A fan impeller 546 mm across turns at up to 1500 r/min on an orchard sprayer and needs a round duct close to its tips. The duct spans the 178 mm between a flat ring in front, 610 mm outside and 544 mm bore, and a bell-mouthed inlet behind, whose throat is made to the duct's bore. Eleven radial vanes, 20 mm deep, are welded to its inner wall at the front end. It also carries the inlet parts behind it, about 20 kg, and is washed down daily. Yearly need: 50.

A small tip gap keeps air from leaking back past the blades, but a rolled and welded shell is never quite round. I set the bore to 556 mm, which leaves 5 mm round the impeller.

The shell is 2 mm DC01, cut by laser as a plain strip, rolled, and closed with one butt weld along its length; the ends stand about 0.5 mm apart for it. At this volume that needs no tool. Its ends are square and have no flanges of their own, because the ring in front and the inlet behind are welded on and hold it round. The 560 mm outside leaves the front ring 25 mm of width all round. There are no holes, so nothing disturbs the air near the tips.

The model, in build123d:

```python
"""Duct."""

from build123d import *

DUCT_R = 280
DUCT_T = 2
FLANGE_T = 3
FLANGE_AT = 100
DUCT_END = 281


def outline(points, plane=Plane.XY):
    """A closed outline; a point's third number rounds its corner."""
    with BuildSketch(plane) as sketch:
        Polygon(*[p[:2] for p in points], align=None)
        for p in points:
            if len(p) > 2:
                fillet(sketch.vertices().sort_by_distance((p[0], p[1], 0))[0], p[2])
    return sketch.sketch


DUCT_L = DUCT_END - FLANGE_AT - FLANGE_T
DUCT_SPAN = 359.9
radius = DUCT_R
span = DUCT_SPAN
length = DUCT_L

with BuildPart() as shell:
    revolve(outline([(radius - DUCT_T, 0), (radius, 0), (radius, length), (radius - DUCT_T, length)], Plane.XZ), Axis.Z, span)

result = shell.part
```
